Behind the brush roller of a robot vacuum, fine dirt slips past on hard floors. A wiper along the rear edge of the suction mouth should stop it and send it back to the roller.

- The mouth is 150 mm long. Its rear edge lies on the flat underside of a plastic guard, 4 mm above the floor; the underside stays flat for 3 mm behind the edge.
- The roller has a radius of 19 mm. Its axis is 15 mm ahead of the edge and 19 mm above the floor. Do not touch it.
- The wiper must reach the floor along its whole length and give way to joints, carpet and grit while the robot drives at 0.3 m/s.
- It gets wet and should last as long as the guard.
- Yearly need: 100,000.

The section is the same over the whole 150 mm, so the lip is extruded in EPDM, which stands water and wear, and simply cut to length. No mould is needed.

It has two limbs. A flat foot, 3 mm wide and 1.1 mm thick, is glued to the guard's underside behind the edge: 3 x 150 = 450 mm² of glue. From the foot's front edge a blade 0.6 mm thick runs down and backward beneath the foot, leaning 35° from upright. It trails like a squeegee and holds dirt ahead of it, where the roller can pick it up.

The blade leans backward so that it gives way. If its tip pointed the way the robot drives, a joint, or dry rubber's own grip on a smooth floor, would drag the tip back beneath its root. As thick as the foot, such a blade would be 3.9 mm long from the middle of the root to the tip, with the root only 3.45 mm above the floor: it would dig in and prop up the guard instead of bending. Leaning backward, the tip is dragged away from its root and yields. When the robot backs up, the drag works against the lean and the tip may catch at a joint; the first lengths should be tried that way too.

The blade's end is level, not square to its length. Bent, it wipes with its front edge and tilts some 18° from the floor, where a square end would stand on its corner at some 53°. The lip stays about 2 mm clear of the roller; the closest place is the foot's front edge.

The tip ends 4.5 mm below the guard's underside, so that the floor bends it by 0.5 mm. Extruded rubber of this height scatters by some 0.4 mm: with a tip just at floor level many lips would leave a gap for the dust, while this one still presses by 0.1 mm at its shortest.

The blade is thinner than the foot to keep that press light. In rubber of 4 MPa the bend of 0.5 mm takes about 0.7 N over the whole length; at 1.1 mm it would take over 4 N.

The model, in FreeCAD, with the blade unbent:

```python
"""Guard lip. The floor is z = 0, the front is toward -y, and the mouth's rear edge lies at y = 47."""

import FreeCAD as App
import Part
from FreeCAD import Vector

GUARD_BOTTOM = 4
MOUTH = (-76, 74, 13.5, 47)

# A foot, and a blade 0.6 thick that leans 35 degrees backward; it is drawn unbent, and the floor bends its tip up by 0.5
LIP_SECTION = [(MOUTH[3] + 3, GUARD_BOTTOM), (MOUTH[3], GUARD_BOTTOM), (MOUTH[3], GUARD_BOTTOM - 1.1), (MOUTH[3] + 2.38, GUARD_BOTTOM - 4.5),
               (MOUTH[3] + 3.11, GUARD_BOTTOM - 4.5), (MOUTH[3] + 0.73, GUARD_BOTTOM - 1.1), (MOUTH[3] + 3, GUARD_BOTTOM - 1.1)]

points = [Vector(MOUTH[0], y, z) for y, z in LIP_SECTION]
section = Part.Face(Part.makePolygon(points + points[:1]))
lip = section.extrude(Vector(MOUTH[1] - MOUTH[0], 0, 0))

result = lip
Part.show(result)
```
